Three joints round the sockets of a servo motor need the same flat seal. All positions are from the joint's centre.

- The seal lies in a seat 37.3 square, with corners of radius 3.65, sunk 0.8 into an aluminium casting. The metal rims close on each other, so 0.8 is the final height.
- The casting has an opening 34 square in the middle, which draft narrows to 32.3 at one joint, with a screw boss in each corner.
- Four M3 screws pass through on a square of 30.
- A socket's tail, 28 across, goes through the middle. At one joint it is a cable bush of soft silicone, 12.8 across and centred 10 from the middle toward one side.
- Oil mist and splashes, IP54, up to about 100 °C.
- The joint may be opened for repair.

18,000 a year.

Nitrile rubber resists the oil, and a flat shape can be cut from sheet on a steel-rule die, which costs little.

Sheet 1 thick is pressed to 0.8, a squeeze of 20 % that the metal rims set, however hard the screws are driven. The outline is 37 square, so it drops into the seat with 0.15 at each side. Rubber hardly loses volume, and what is displaced can bulge into the opening.

The hole in the middle is round, 33 across. It clears the tail by 2.5. The bush reaches 16.4 from the middle, which leaves 0.1 with the seal centred and not yet pressed; the play of 0.15 in the seat and the bulge can use that up. The two may then touch, which does no harm, as the bush is soft and lies inside the strip that seals. The round hole leaves full corners, where the four 3.3 screw holes keep the seal in place. The sides are narrowest at their middles: 2 of rubber, of which about 1.5 bears on the seat where the opening is 34. That is the spot to watch in a splash test.

CAD program (OpenSCAD, mm):

```openscad
// Gasket.

$fn = 96;

SOCKET_SCREWS = 30;
GASKET = 37;
GASKET_T = 1;
GASKET_BORE = 33;
GASKET_HOLE = 3.3;
SOCKET_POINTS = [for (p = [[1, 1], [-1, 1], [-1, -1], [1, -1]]) p * SOCKET_SCREWS / 2];

module rounded_square(size, r) {
    offset(r = r)
        square(size - 2 * r, center = true);
}

module gasket() {
    linear_extrude(height = GASKET_T, center = true)
        difference() {
            rounded_square(GASKET, (GASKET - SOCKET_SCREWS) / 2);
            circle(d = GASKET_BORE);
            for (p = SOCKET_POINTS)
                translate(p)
                    circle(d = GASKET_HOLE);
        }
}

gasket();
```
